Design the piece that carries a 160 g action camera on a quadcopter's upper deck. Datum: middle of the controller stack on the deck's top, nose at −y.

The deck gives four M3 screw places at (±13, −65.8) and (±12, −29.3). The screws are M3 x 8 with 5.7 mm heads; they cross 2.5 mm of deck and need at least 3.5 mm of thread below it. The deck has a notch at the front, 16 mm wide and back to y = −60, for another camera's lens; leave it open. A battery pad starts at y = −32 on the centre line and −22.3 at x = ±16.

The camera has two lugs 3 mm thick, 3.2 mm apart, rounded at 7.5 mm about an M5 cross screw with a nut. It tilts by hand from 0 to 45°. At 10 g it pushes with 16 N, 35 mm above that screw. It should give in a crash rather than break. 5000 a year, outdoors.

A mount that gives in a crash is best in TPU, and with slides for the cross bore and nut pocket it can be moulded in one piece.

Three lugs 3 mm thick with 3.2 mm gaps take the camera's two. The bore is 5.2 mm, and its axis lies 8.8 mm above the base, so the 7.5 mm lug ends swing freely. A boss on one side has a hexagonal pocket, 8 mm across flats and 4 mm deep, that keeps the M5 nut from turning. It is hollowed from below to avoid a thick lump.

A full side load gives 16 × 43.8 = 700 N mm at the lugs' feet. Three lugs 22.5 mm long would see 7 MPa if the bosses gave no help. TPU survives that, but the camera will sway; a test must show how much.

The base is 2 mm thick, with 2.6 mm ears at the screws. The heads sit in pockets on 1.7 mm of TPU, which leaves 3.8 mm of thread.

The part in CadQuery (millimetres):

```python
"""Action camera mount."""

import math
import cadquery as cq

M3_MOULDED = 3.4
BUTTON_D = 5.7
STACK = 30.5  # 30.5 x 30.5 M3 controller stack
NOSE_POST = (13, -65.8)
FRONT_POST = (12, -29.3)
FORK_Y, FORK_HALF, NOTCH_Y = -70.5, 8, -60
FORK = [(0, NOTCH_Y, 0), (FORK_HALF, NOTCH_Y, 7.5), (FORK_HALF, FORK_Y, 2.5), (16.7, FORK_Y, 4), (16.7, -48, 4), (15.4, -44.5, 6)]
MOUNT_T = 2
EAR_T, EAR_SEAT, EAR_POCKET_D = 2.6, 1.7, BUTTON_D + 0.2
EAR_RAMPS = [(-62.5, -59.8), (-32, -33.8)]  # from an ear's top down to the base
MOUNT_HALF = [*FORK, (15.4, -36, 10), (17, -23.6, 4.2), (9, -25.5, 4), (0, -33.2, 2)]
LUG_Y, LUG_Z, LUG_R = -46.2, 10.8, 7.3
LUG_T, LUG_GAP, LUG_BORE = 3, 3.2, 5.2
LUG_HALF = 1.5 * LUG_T + LUG_GAP
LUG_FOOT = (-58, -35.5)
LUG_FILLET = 1.5
BOSSES = [(1, 1, 6.8), (-1, 4, 6.2)]  # side, height, radius of its face: for the screw's head and for the nut
BOSS_SKIRT = [(0, 3.6, 15), (1.2, 1.5, 12.4), (3, 0.2, 11), (6, -0.3, 10)]  # height over the base, flare, length
NUT_AF, NUT_DEPTH = 8, 4  # ISO 4032 M5
MOUNT_EDGE = 0.5
CORING_X, CORING = -8.7, (3, 7, 4.5)  # hollows the nut's boss from below


def both(place):
    """A place on the left and its twin on the right."""
    return [place, (-place[0], place[1])]


MOUNT_SCREWS = [*both(NOSE_POST), *both(FRONT_POST)]


def flipped(corners):
    return [(-x, y, r) for x, y, r in corners]


def about_y(half):
    """The whole outline from the half at x >= 0."""
    whole = [*half, *flipped([c for c in reversed(half) if c[0]])]
    return [c for k, c in enumerate(whole) if c[0] or not whole[k - 1][1] == c[1] == whole[(k + 1) % len(whole)][1]]


def rounded(corners):
    """A flat shape through corners (x, y, radius)."""
    shape = cq.Sketch().polygon([c[:2] for c in [*corners, corners[0]]])
    for x, y, radius in corners:
        if radius:
            shape = shape.reset().vertices(cq.selectors.NearestToPointSelector((x, y, 0))).fillet(radius)
    return shape.reset()


def base(thickness):
    """The mount's outline as a plate with a rounded top edge."""
    return (
        cq.Workplane()
        .placeSketch(rounded(about_y(MOUNT_HALF)))
        .extrude(thickness)
        .faces(">Z")
        .edges()
        .fillet(MOUNT_EDGE)
    )


def ears():
    """The mount's base is thicker round its four screws."""
    (front, front_foot), (rear, rear_foot) = EAR_RAMPS
    between = (
        cq.Workplane("YZ", origin=(-STACK, 0, 0))
        .polyline([(front, EAR_T), (front_foot, MOUNT_T), (front_foot, 0), (rear_foot, 0), (rear_foot, MOUNT_T), (rear, EAR_T)])
        .close()
        .extrude(2 * STACK)
    )
    return base(EAR_T).cut(between)


def lug(feet):
    """A lug's round head on flanks that run down to its feet."""
    ends = []
    for foot, way in zip(feet, (1, -1)):
        dy, dz = foot - LUG_Y, MOUNT_T - LUG_Z
        angle = math.atan2(dz, dy) - way * math.acos(LUG_R / math.hypot(dy, dz))
        ends.append((LUG_Y + LUG_R * math.cos(angle), LUG_Z + LUG_R * math.sin(angle)))
    return (
        cq.Workplane("YZ", origin=(-LUG_HALF, 0, 0))
        .moveTo(*ends[0])
        .lineTo(feet[0], MOUNT_T)
        .lineTo(feet[1], MOUNT_T)
        .lineTo(*ends[1])
        .threePointArc((LUG_Y, LUG_Z + LUG_R), ends[0])
        .close()
        .extrude(2 * LUG_HALF)
    )


def boss_skirt(side, high):
    """Flares a boss out into the base."""
    sections = [
        cq.Sketch()
        .rect(2 * (LUG_HALF - LUG_GAP + high + flare), long)
        .vertices()
        .fillet(1.5 + flare / 2)
        .reset()
        .moved(cq.Location((side * LUG_GAP, LUG_Y, MOUNT_T + rise)))
        .faces()
        .val()
        .outerWire()
        for rise, flare, long in BOSS_SKIRT
    ]
    return cq.Workplane(obj=cq.Solid.makeLoft(sections))


lug_foot_edges = cq.selectors.BoxSelector(
    (-LUG_HALF - 0.1, LUG_FOOT[0] - 0.1, MOUNT_T - 0.1),
    (LUG_HALF + 0.1, LUG_FOOT[1] + 0.1, MOUNT_T + 0.1),
    boundingbox=True,
)
mount = base(MOUNT_T).union(lug(LUG_FOOT)).edges(lug_foot_edges).fillet(LUG_FILLET)

for side, high, tip in BOSSES:
    boss = cq.Solid.makeCone(
        LUG_R - 0.1, tip, high, cq.Vector(side * LUG_HALF, LUG_Y, LUG_Z), cq.Vector(side, 0, 0)
    )
    mount = mount.union(cq.Workplane(obj=boss)).union(boss_skirt(side, high))

gaps = (
    cq.Workplane(origin=(0, 0, MOUNT_T))
    .pushPoints(both(((LUG_T + LUG_GAP) / 2, LUG_Y)))
    .rect(LUG_GAP, 4 * LUG_R)
    .extrude(LUG_Z + LUG_R)
)
bore = (
    cq.Workplane("YZ", origin=(-2 * LUG_HALF, LUG_Y, LUG_Z))
    .circle(LUG_BORE / 2)
    .extrude(4 * LUG_HALF)
)
nut = (
    cq.Workplane("YZ", origin=(NUT_DEPTH - LUG_HALF - BOSSES[1][1], LUG_Y, LUG_Z))
    .polygon(6, NUT_AF / math.cos(math.pi / 6))
    .extrude(-LUG_HALF)
)
coring = (
    cq.Workplane(origin=(CORING_X, LUG_Y, 0))
    .rect(*CORING[:2])
    .extrude(CORING[2])
    .edges("|Z")
    .fillet(1)
)
mount = mount.cut(gaps).cut(bore).cut(nut).cut(coring).union(ears())

result = (
    mount.copyWorkplane(cq.Workplane(origin=(0, 0, EAR_T)))
    .pushPoints(MOUNT_SCREWS)
    .cboreHole(M3_MOULDED, EAR_POCKET_D, EAR_T - EAR_SEAT, EAR_T)
)
```
